Each full pull on a prosthetic elbow's lock cable must turn a ratchet by one tooth. Design the pawl that does it; 1,500 a year, for 365,000 pulls each, in grease.

Zero is its pivot, with the lever at rest:
- Pivot pin: 2.48 mm, with 2.05 mm between shoulder and clip.
- Lever: carries the pivot 47° clockwise about X −23.4, Y −1.6.
- Ratchet: centre X −19.2, Y −20.2, fixed; eight hooked teeth, tip radius 6.5, root 4. It spans from 0.4 mm below the pin's shoulder to 2.1 mm above. Below it lies a star of 10 mm radius.
- Rest pin: 2 mm, on the lever at X −4.3, Y 2.6. A light spring holds the pawl against it.

It should enter the teeth at about 36° of lever, and carries up to 30 N. On the way back it must give way.

Wear decides the material, since 30 N is little. The pawl is laser-cut from 420 stainless, hardened, and tumbled to take off the cut's edges.

It is 1.9 mm thick. That leaves 0.15 mm between shoulder and clip, and keeps it over the star and within the ratchet's width. The 2.6 mm hole runs freely on the pin.

The nose lies 14 mm from the pivot, at 251°. With the lever at 36° this brings it 4.6 mm from the ratchet's centre, between tip and root. Its 0.5 mm radius fits under a hooked tooth. Behind the nose the arm is curved, so it arches over the next tooth. A tail, 2.4 mm wide, lies on the rest pin and sets the angle. On the return, the tail lifts off and the nose slips back over the teeth.

CAD program (CadQuery, mm):

```python
"""Pawl."""

import math
import cadquery as cq

PAWL_LENGTH = 14
PAWL_POINTS = 251
PAWL_T = 1.9
PAWL_REST = (5, 149)  # the pin that the pawl's tail rests on, from its pivot


def polar(r, angle, centre=(0, 0)):
    return (centre[0] + r * math.cos(math.radians(angle)), centre[1] + r * math.sin(math.radians(angle)))


def bearing(a, b):
    """The direction from a to b, in degrees."""
    return math.degrees(math.atan2(b[1] - a[1], b[0] - a[0]))


def tangent(a, b):
    """The heading of the straight run from wheel a to wheel b, each (centre, radius; minus if passed clockwise)."""
    span = math.dist(a[0], b[0])
    return bearing(a[0], b[0]) - math.degrees(math.asin((b[1] - a[1]) / span))


def round_wheels(wheels):
    """The closed outline that a band takes round the wheels."""
    following = wheels[1:] + wheels[:1]
    runs = [tangent(a, b) for a, b in zip(wheels, following)]
    centre, r = wheels[0]
    outline = cq.Workplane("XY").moveTo(*polar(r, runs[-1] - 90, centre))
    for (centre, r), (after, s), come, go in zip(wheels, following, runs[-1:] + runs, runs):
        sweep = math.copysign((math.copysign(1, r) * (go - come)) % 360, r)
        outline = outline.threePointArc(polar(r, come - 90 + sweep / 2, centre), polar(r, go - 90, centre))
        outline = outline.lineTo(*polar(s, go - 90, after))
    return outline.close()


PIN_SHANK_D = 2.5
PAWL_BOSS, PAWL_TAIL, PAWL_TAIL_W, PAWL_HOLE, PAWL_NOSE_R = 2.7, 5.4, 2.4, PIN_SHANK_D + 0.1, 0.5
PAWL_BELLY, PAWL_BACK = ((9.2, -2.2), -4.4), ((8.8, -1.6), 5.5)  # along it and outward from its pivot: it arches over the next tooth
TAIL_ANGLE = PAWL_REST[1] + math.degrees(math.asin((PAWL_TAIL_W / 2 + 1) / PAWL_REST[0]))


def pawl():
    """About its pivot, as it rests: the claw that steps the ratchet cam, and the tail that lies on the rest pin."""
    claw = (
        round_wheels([((0, 0), PAWL_BOSS), PAWL_BELLY, ((PAWL_LENGTH, 0), PAWL_NOSE_R), PAWL_BACK])
        .extrude(PAWL_T)
        .rotate((0, 0, 0), (0, 0, 1), PAWL_POINTS)
    )
    tail = (
        cq.Workplane("XY")
        .box(PAWL_TAIL, PAWL_TAIL_W, PAWL_T, centered=(False, True, False))
        .rotate((0, 0, 0), (0, 0, 1), TAIL_ANGLE)
    )
    hole = cq.Workplane("XY").circle(PAWL_HOLE / 2).extrude(PAWL_T)
    return claw.union(tail).cut(hole)


result = pawl()
```
